The back of a small walking robot needs a removable deck plate over two openings in its roof, each 19 mm wide and 18 long, centred 20.5 mm ahead of and behind the body's middle. From that middle, the roof is flat from 43 mm ahead to 62 mm behind and at least 24 mm wide, narrowing over the last 12 mm. One 2.2 mm screw with a 4.2 mm head can be used, into a post 55.5 mm behind the middle. At the front, 43.3 mm ahead of the middle, the plate meets a head cap 1.6 mm thick, which is screwed down separately and has a pocket under its edge, 10.3 wide, 3 deep and 1 mm high. A hand may press anywhere with 20 N. The plate is in full view indoors, and 60 are made a year.

One screw at the rear leaves the front edge to be held by the head cap, so I give the plate a tab 10 mm wide, 3 long and 0.8 thick that slides into the cap's pocket.

It is printed in ABS, flat on the bed with its raised details upward. The plate is 1.6 mm thick, level with the cap. The worst place for the hand is over an opening: 20 N × 19 / 4 = 95 N mm. Through the 3 mm port and its shallow ring, an 18 mm strip still has about 5.7 mm³, which gives 17 MPa.

A tapered boss 2 mm high surrounds the screw. Its head sits in a 5.6 mm counterbore on 1.4 mm of material. The deck also carries a half-round vent with a raised rim and a shallow dent. The vent is only for looks, as the roof is closed under it. The top edges at the front and sides are chamfered by 0.5 mm.

CAD program (CadQuery, mm):

```python
"""Lid. Deck plate: a tab under the head cap and one screw hold it.

Origin on the floor under the body's middle, ahead is -Y; the roof is at Z = 59."""

import cadquery as cq

clear_d = 2.5
head_room_d = 4.8
shell_top = 59
lid_t = 1.6
lid_top = shell_top + lid_t
tail_y = 62
lid_w, lid_y, lid_screw_y = 24, -43, 55.5
lid_side = [(lid_w / 2, lid_y), (lid_w / 2, 49), (5, tail_y - 0.5)]
lid_boss_d, lid_boss_h, port_y, port_d, port_ring_d, port_ring = 11, 2, -22, 3, 7, 0.4
dent_y, dent_size, plate_edge = 20, (9, 3), 0.5
head_seat_z = lid_top - 0.2
vent_y, vent_w, vent_len, vent_rim, vent_rim_h = 35, 16, 8, 3.8, 1.4
tab_w = 10
tab_len = 3
tab_t = 0.8


def level(z):
    return cq.Workplane("XY", origin=(0, 0, z))


lid = (
    level(shell_top)
    .polyline([*lid_side, *[(-x, y) for x, y in reversed(lid_side)]])
    .close()
    .extrude(lid_t)
    .edges("|Z")
    .edges("not(<Y)")
    .fillet(2.5)
    .faces(">Z")
    .edges()
    .chamfer(plate_edge)
)

dent = level(lid_top).center(0, dent_y).slot2D(*dent_size).extrude(-port_ring)
lid = lid.cut(dent)

# raised rim of the vent
rim = (
    level(lid_top)
    .center(0, vent_y + vent_len / 2)
    .rect(vent_w, vent_len)
    .offset2D(vent_rim)
    .extrude(vent_rim_h, taper=20)
)
vent = (
    level(shell_top)
    .moveTo(vent_w / 2, vent_y)
    .ellipseArc(vent_w / 2, vent_len, 0, 180)
    .close()
    .extrude(lid_t + vent_rim_h)
)
lid = lid.union(rim).cut(vent)

tab = (
    level(shell_top)
    .center(0, lid_y - tab_len / 2)
    .box(tab_w, tab_len, tab_t, centered=(True, True, False))
)
boss = cq.Workplane(
    obj=cq.Solid.makeCone(
        lid_boss_d / 2, lid_boss_d / 2 - 1, lid_boss_h, cq.Vector(0, lid_screw_y, lid_top)
    )
)
lid = lid.union(tab).union(boss)

lid = (
    lid.copyWorkplane(level(lid_top + lid_boss_h))
    .pushPoints([(0, lid_screw_y)])
    .cboreHole(clear_d, head_room_d + 0.8, lid_top + lid_boss_h - head_seat_z)
)
lid = (
    lid.copyWorkplane(level(lid_top))
    .pushPoints([(0, port_y)])
    .cboreHole(port_d, port_ring_d, port_ring)
)

result = lid
```
